Inside a small air cylinder, a cover must separate drive air at 0.7 MPa in front from blow-off air at 0.6 MPa or vacuum behind, and guide a sliding 3.96 mm rod. Take the joint between cylinder and rear cap as zero, forwards positive.

Both sides offer a 10.4 mm seat: forwards to 12.2 mm, rearwards to a floor at -4.6 mm. The cap also has a recess 11.7 mm across and 1.4 mm deep at the joint. An air port opens into the front seat from 7.9 mm on. The piston's bumper, 8 mm across, must land at 9.6 mm.

Use two 4 x 7 x 2 mm U-cups, each in 2.4 mm of length and too stiff to fold, and two 8.5 x 1 mm O-rings. A ring of 8.52 x 2 mm, its diameter held to ±0.006 mm, pressed in from the front, will close the front U-cup's pocket. Yearly need: 6,000.

Leaded brass suits a part that is bearing, seal housing and press seat at once, and it turns quickly from bar.

The seals cannot be folded, so both 7 x 2.4 mm pockets are open to the ends, with tapered lead-ins. The pressed ring shuts the front one and the cap's floor the rear one. Between them lies 7.4 mm of 4 mm bearing bore.

The outside is 10.35 mm. Grooves of 8.8 mm leave each 1 mm O-ring 0.8 mm of room, a squeeze of a fifth. Air and bumper press the tail on the cap's floor. An 11.6 mm flange, with 0.1 mm of play on each face, only acts when blow-off air pushes forwards.

The ring's seat is 2 mm deep, so the ring ends flush at 9.6 mm. The seat's diameter, 8.5 mm, is held to ±0.006 mm, which with the ring's own band gives a press of 0.008 to 0.032 mm. Pressing swells the nose, which is therefore relieved to 10.2 mm over its last 2.5 mm.

CAD program (build123d, mm):

```python
"""Rod cover. Closes the bore, guides the rod's tail between two seals that face away from each other, and centres the cap."""

from math import copysign, radians, tan
from build123d import *

BORE = 10
ROD_D = 4
SLIP_PLAY = 0.05  # rod cover in tube and cap
LEAD = 0.3  # lead-in of bores, spigots and rod ends
SEAL_LEAD, SEAL_LEAD_ANGLE = 0.2, 60  # a side, and the whole cone: wherever a seal enters a bore
SEAT_D = 10.4  # of the rod cover, in tube and cap; wider than the free piston seal
ROD_SEAL_D = 7
ROD_SEAL_GROOVE_W = 2.4
COVER_L, COVER_TAIL = 9.6, 4.6
COVER_GROOVE_D, COVER_GROOVE_W, COVER_GROOVE_ZS = 8.8, 1.4, (3, -3.6)  # gaskets in tube and cap
REAR_RETAINER_D, REAR_RETAINER_L = 8.5, 2  # flush in the nose, on a shoulder
COVER_SHOULDER = COVER_L - REAR_RETAINER_L
NOSE_D, NOSE_L, NOSE_RAMP = 10.2, 2.5, 0.5  # relieved where the retainer's press fit swells it
FLANGE_D, FLANGE_L = 11.6, 1.2  # stops the cover if blow-off air alone pushes it
FLANGE_PLAY = 0.1  # on both faces and on the diameter: the cap's screws never load the flange


def corners_at(sketch, *points):
    """The corners of a sketch that lie at these (radius, height) points."""
    return [v for v in sketch.vertices() if any(abs(v.X - r) + abs(v.Y - z) < 1e-6 for r, z in points)]


def seal_bore(d, mouth, floor):
    """Half the section of a bore between two heights, with a lead-in for seals at its mouth."""
    lead = copysign(SEAL_LEAD / tan(radians(SEAL_LEAD_ANGLE / 2)), floor - mouth)
    with BuildSketch(Plane.XZ) as half:
        Polygon((0, mouth), (d / 2 + SEAL_LEAD, mouth), (d / 2, mouth + lead), (d / 2, floor), (0, floor), align=None)
    return half.sketch


spigot, nose = (SEAT_D - SLIP_PLAY) / 2, NOSE_D / 2
with BuildPart() as cover:
    with BuildSketch(Plane.XZ) as half:
        Polygon((ROD_D / 2, -COVER_TAIL), (spigot, -COVER_TAIL), (spigot, COVER_L - NOSE_L - NOSE_RAMP),
                (nose, COVER_L - NOSE_L), (nose, COVER_L), (ROD_D / 2, COVER_L), align=None)
        with Locations((spigot, -FLANGE_PLAY - FLANGE_L)):
            Rectangle(FLANGE_D / 2 - spigot, FLANGE_L, align=Align.MIN)
        with Locations([(COVER_GROOVE_D / 2, z) for z in COVER_GROOVE_ZS]):
            Rectangle(BORE, COVER_GROOVE_W, align=Align.MIN, mode=Mode.SUBTRACT)
        chamfer(corners_at(half, (spigot, -COVER_TAIL), (nose, COVER_L)), LEAD)
    revolve(axis=Axis.Z)
    # Nose: the retainer's seat, and a seal's pocket under its shoulder
    with Locations((0, 0, COVER_L)):
        CounterSinkHole(REAR_RETAINER_D / 2, REAR_RETAINER_D / 2 + LEAD, REAR_RETAINER_L, 90)
    revolve(seal_bore(ROD_SEAL_D, COVER_SHOULDER, COVER_SHOULDER - ROD_SEAL_GROOVE_W), Axis.Z, mode=Mode.SUBTRACT)
    # Tail: a seal's pocket, which the floor of the cap's seat closes
    revolve(seal_bore(ROD_SEAL_D, -COVER_TAIL, ROD_SEAL_GROOVE_W - COVER_TAIL), Axis.Z, mode=Mode.SUBTRACT)

result = cover.part
```
